A servo motor's shaft, 10,000 a year, turns at up to 3,500 rpm and drives a machine directly. Stations are in mm from the mounting face, positive to the rear. From −40 to −3 it takes a 16 mm hub with a 5 × 25 mm key and an M5 end screw; a lip seal of 17 mm bore may run at −1 to 6. A 20 × 14 mm bearing sits at 10 to 24 with a 1.2 mm circlip ahead. The rotor core, 20.05 mm bore, fills 37 to 88 and slides on from the rear; a 3.9 mm wide tab in it reaches to 9 mm from the axis, in line with the key. A 3 mm ring of 20 H6 bore is pressed on at each end of the core. A 15 × 11 mm bearing sits at 102 to 113. An encoder hub, 10 mm bore with a flat 4 mm from the axis, seats at 119 and takes an M4 screw. Loads are 680 N radial at −20, 150 N axial and 7.91 N m.

Bending peaks just ahead of the front bearing: 680 N × 27 mm over a 17 mm diameter is 38 MPa. That is low for 42CrMo4, so I turn the shaft from pre-hardened bar, with no heat treatment of the whole shaft to distort it, and grind the seats between centres. The bar alone is too soft for the lip seal's land: it has about 30 HRC, and a lip wants at least 45, or it wears a groove. So I have the 17 mm land induction-hardened to 45 HRC or more from −2 to 6, at least 0.3 mm deep once ground. That comes before the land and the seats are ground, so grinding trues what the heat has bent. Every shaft gets it, so one part suits motors with and without the seal.

Diameters fall toward the rear from a 25.6 mm collar behind the front bearing. Core and rings slide on over a 19.6 mm neck, and the front ring stops on a 23 mm shoulder. The neck's end is also the rear bearing's shoulder.

The core's keyway is 4 mm wide and 1.2 mm deep and runs out at the rear bearing's shoulder, so the tabs enter from behind. It leaves 0.2 mm under them. Key, core keyway and encoder flat are all in line, which fixes the encoder's angle to the magnets.

The extension steps from 16 to 17 mm at −3, so a seal's lip is hardly stretched on its way over the ground seat. A relief 0.2 mm deep ahead of the step lets the grinding wheel run out.

The model, in CadQuery:

```python
"""Shaft."""

from math import radians, tan
import cadquery as cq

M4_TAP = 3.3
M5_TAP = 4.2
LEAD_IN = 0.5
SHAFT_D, SHAFT_OUT, SHAFT_STEP = 16, 40, -3
RELIEF_L, RELIEF_DEPTH = 3, 0.2  # run-out for the grinding wheel, ahead of the step
SEAL_LAND, SEAL_LAND_END = 17, 7  # for the optional 17 x 47 x 7 lip seal, which stops on the bore's retaining ring; induction-hardened from -2 to 6, then ground
KEY = 5
KEYWAY_W = 4.97
KEYWAY_DEPTH = 3
KEYWAY_L = 33
END_THREAD, END_DRILL, END_SINK = 12.5, 16, 7
COLLAR_D, COLLAR_L, WAIST_D = 25.6, 3, 23
CORE_SEAT, NECK_D, TAIL_D, STUB_D, STUB_L = 20, 19.6, 14, 10, 12
STUB_THREAD, STUB_DRILL, STUB_SINK, ROOT_R = 9, 12, 5.5, 0.4
CORE_KEYWAY, CORE_KEYWAY_DEPTH, STUB_FLAT, STUB_FLAT_L = 4, 1.2, 4, 9  # both in line with the key
JOURNAL_FIT = 0.01
CORE_FIT = 0.02
SEAT_PLAY = 0.02
FRONT_BEARING, FRONT_BEARING_AT = (20, 47, 14, 28.6), 10  # 6204, fixed
REAR_BEARING, REAR_BEARING_AT = (15, 35, 11, 21.4), 102  # 6202, floating
SHAFT_RING_D = 19
SHAFT_RING_T = 1.2
RING_PLAY = 0.1
SHEET, SHEETS, STACK_AT = 0.5, 102, 37
STACK = SHEET * SHEETS
STACK_END = STACK_AT + STACK
BALANCE_T = 3
HUB_AT = 119


def lean(height, angle):
    """How far a face with that draft moves over that height."""
    return height * tan(radians(angle))


def blind_hole(d, drill, thread, depth, sink):
    """A tapped hole from Z = 0 downward, with the drill's point and a 60 degree countersink."""
    return (
        cq.Workplane("XZ")
        .polyline([(0, 0), (sink / 2, 0), (d / 2, -(sink - d) / 2 / tan(radians(30))), (d / 2, -thread),
                   (drill / 2, -thread), (drill / 2, -depth), (0, -depth - lean(drill / 2, 20))])
        .close()
        .revolve(360, (0, 0), (0, 1))
    )


out, collar, seat, neck = SHAFT_D / 2, COLLAR_D / 2, (CORE_SEAT + CORE_FIT) / 2, NECK_D / 2
front, rear = (FRONT_BEARING[0] + JOURNAL_FIT) / 2, (REAR_BEARING[0] + JOURNAL_FIT) / 2
stub = (STUB_D - SEAT_PLAY) / 2
groove_at, collar_at, collar_end = FRONT_BEARING_AT - SHAFT_RING_T - RING_PLAY, FRONT_BEARING_AT + FRONT_BEARING[2], STACK_AT - BALANCE_T
seat_end, journal_end, end = STACK_END + BALANCE_T + 1, REAR_BEARING_AT + REAR_BEARING[2], HUB_AT + STUB_L

profile = [
    (0, -SHAFT_OUT), (out - LEAD_IN, -SHAFT_OUT), (out, -SHAFT_OUT + LEAD_IN),
    (out, SHAFT_STEP - RELIEF_L), (out - RELIEF_DEPTH, SHAFT_STEP - RELIEF_L + 1), (out - RELIEF_DEPTH, SHAFT_STEP - RELIEF_DEPTH), (SEAL_LAND / 2, SHAFT_STEP + LEAD_IN),
    (SEAL_LAND / 2, SEAL_LAND_END), (front - LEAD_IN, SEAL_LAND_END), (front, SEAL_LAND_END + LEAD_IN),
    (front, groove_at), (SHAFT_RING_D / 2, groove_at), (SHAFT_RING_D / 2, FRONT_BEARING_AT), (front, FRONT_BEARING_AT),
    (front, collar_at), (collar, collar_at), (collar, collar_at + COLLAR_L), (WAIST_D / 2, collar_at + 2 * COLLAR_L),
    (WAIST_D / 2, collar_end), (seat, collar_end), (seat, seat_end), (neck, seat_end + 1),
    (neck, REAR_BEARING_AT), (rear, REAR_BEARING_AT), (rear, journal_end), (TAIL_D / 2, journal_end + 1), (TAIL_D / 2, HUB_AT),
    (stub, HUB_AT), (stub, end - LEAD_IN), (STUB_D / 2 - LEAD_IN, end), (0, end),
]
roots = [(front, collar_at), (seat, collar_end), (rear, REAR_BEARING_AT), (stub, HUB_AT)]

shaft = (
    cq.Workplane("XZ")
    .polyline(profile)
    .close()
    .revolve(360, (0, 0), (0, 1))
    .edges("%CIRCLE")
    .filter(lambda e: any(abs(e.radius() - r) < 1e-3 and abs(e.Center().z - z) < 1e-3 for r, z in roots))
    .fillet(ROOT_R)
)

keyway = (
    cq.Workplane("XZ")
    .workplane(offset=out - KEYWAY_DEPTH)
    .center(0, -SHAFT_OUT)
    .slot2D(2 * KEYWAY_L, KEYWAY_W, 90)
    .extrude(KEY)
)
core_keyway = (
    cq.Workplane("XZ")
    .workplane(offset=CORE_SEAT / 2 - CORE_KEYWAY_DEPTH)
    .center(0, (STACK_AT + journal_end) / 2)
    .slot2D(journal_end - STACK_AT + CORE_KEYWAY, CORE_KEYWAY, 90)
    .extrude(CORE_KEYWAY)
)
stub_flat = cq.Workplane("XY").box(STUB_D, STUB_D, STUB_FLAT_L).translate((0, -STUB_FLAT - STUB_D / 2, end - STUB_FLAT_L / 2))
shaft = shaft.cut(keyway).cut(core_keyway).cut(stub_flat)

end_hole = blind_hole(5, M5_TAP, END_THREAD, END_DRILL, END_SINK).rotate((0, 0, 0), (1, 0, 0), 180).translate((0, 0, -SHAFT_OUT))
stub_hole = blind_hole(4, M4_TAP, STUB_THREAD, STUB_DRILL, STUB_SINK).translate((0, 0, end))

result = shaft.cut(end_hole).cut(stub_hole)
```
